Background: a combat robot's lifting arm turns through 45° on a fixed 20 mm pin between two uprights. The part wanted is the arm's half of that hinge.

- The uprights' inner faces are 95 mm apart.
- Two flanged bronze bushes are pressed in, one from each end. Each has a 25 mm seat, 25 mm long, and a flange 3.5 mm thick that runs against the upright.
- Two 25 mm square steel arm tubes, centred 25 mm to each side of the middle, are welded on top of it. Its outside sets their height above the pin. Two 8 mm square bars are welded to its front, 33.5 mm to each side.
- The hinge carries 4.8 kN in a blocked lift, and 5.4 kN if the ram fires against the travel lock. The lock then holds the arm down with 9.8 kN, 59 mm to the left of the middle.
- The bushes must line up after welding, and the arm needs a little side play.

One is needed a year.

Welding two tubes to one side of a sleeve bends it and pulls its bore out of round. The part is therefore turned from S355, which welds readily to the arm, and drilled undersize. The bore is reamed to 25 mm right through once the arm is welded, so both bush seats share one axis.

The outside diameter is 32 mm. That leaves a 3.5 mm wall round the bushes for the weld, and keeps the arm tubes only 16 mm above the pin's axis.

The length follows from the gap: 95 mm less two 3.5 mm flanges leaves 88 mm. At 87 mm the arm has 1 mm of side play in all.

A 0.5 mm lead-in at each end of the bore starts the bushes straight. With 25 mm of bush at each end, a blocked lift gives a mean of 4,800 / (2 × 20 × 25) = 4.8 MPa on the pin. The travel lock pulls off-centre, and the bushes' middles are 62 mm apart, so the left bush then takes up to 5,400 / 2 + 9,800 × 59 / 62 = 12,000 N, or 12,000 / (20 × 25) = 24 MPa. The arm stands still under that load, and bronze yields only above 100 MPa.

The part in FreeCAD (millimetres):

```python
"""Hinge sleeve, drawn along z from one end; its middle is at z = 43.5."""

import FreeCAD as App
import Part
from FreeCAD import Vector

SLEEVE_D, SLEEVE_LENGTH = 32, 87
BUSH_D = 25


def turned(*points):
    """Returns a solid of revolution about z, from its half section in (radius, z)."""
    corners = [Vector(x, 0, z) for x, z in points]
    outline = Part.makePolygon(corners + corners[:1])
    return Part.Face(outline).revolve(Vector(0, 0, 0), Vector(0, 0, 1), 360)


def bush_blank(d, bore_d, length):
    """Returns a plain sleeve with a lead-in at both ends of its bore."""
    r, lead = bore_d / 2, 0.5
    return turned((r + lead, 0), (d / 2, 0), (d / 2, length - lead), (d / 2 - lead, length), (r + lead, length), (r, length - lead), (r, lead))


sleeve = bush_blank(SLEEVE_D, BUSH_D, SLEEVE_LENGTH)

result = sleeve
Part.show(result)
```
